This rail ties two posts together along the foot of a robot cell and carries the lower hinges of three doors. The posts are 100 mm square, with corners of 12 mm radius and facing sides 2,000 mm apart; the rail's axis runs 190 mm above the floor, 15 mm inside the posts' centre line. Hinge blocks 20 mm thick are welded to its outer side at 55, 715 and 1,945 mm from one end, each with a door of about 16 kg on a pin 43 mm outside the axis. The place is rinsed daily in a food hall and no water may stand on the rail. 80 are needed a year.

The rail has to span 2,000 mm, carry little and shed water. A 50 mm square tube in 304 does this if it is welded in standing on a corner: it then has no level face, and water runs off both sides.

The worst door hangs 715 mm from one end. Taken as a simple beam, the moment is 160 N × 0.715 × 1.285 / 2 = 74 N m. The other two doors add 9 N m there and the rail's own 11 kg another 25 N m, which makes 107 N m. With a 4 mm wall that gives about 14 MPa and less than 0.8 mm of sag at this hinge, so the doors stay in line with their upper hinges.

The part is a plain length of stock tube with two square cuts. It needs no holes, because the posts and hinge blocks are all welded on, and a closed tube without holes takes in no rinse water. The posts close its ends, so these are welded all round. At the rail's inner corner the posts' rounded edge leaves a gap of up to 4 mm, which the weld must fill.

CAD program (build123d, mm):

```python
"""Side rail, drawn upright: along z from one end, its sides square to x and y. It is welded in level, turned 45 degrees on to a corner."""

from build123d import *

CELL_L = 2200
POST = 100
INSIDE_L = CELL_L - 2 * POST
RAIL = 50
CUT = Mode.SUBTRACT
Z = Vector(0, 0, 1)
w = RAIL
h = RAIL
wall = 4
length = INSIDE_L
start = 0
end = 0

with BuildPart() as tube:
    with BuildSketch(Plane.XY.offset(-w)):
        RectangleRounded(w, h, 2 * wall)
        RectangleRounded(w - 2 * wall, h - 2 * wall, wall, mode=CUT)
    extrude(amount=length + 2 * w)
    split(bisect_by=Plane((0, 0, 0), z_dir=Z.rotate(Axis.Y, -start)))
    split(bisect_by=Plane((0, 0, length), z_dir=-Z.rotate(Axis.Y, -end)))

result = tube.part
```
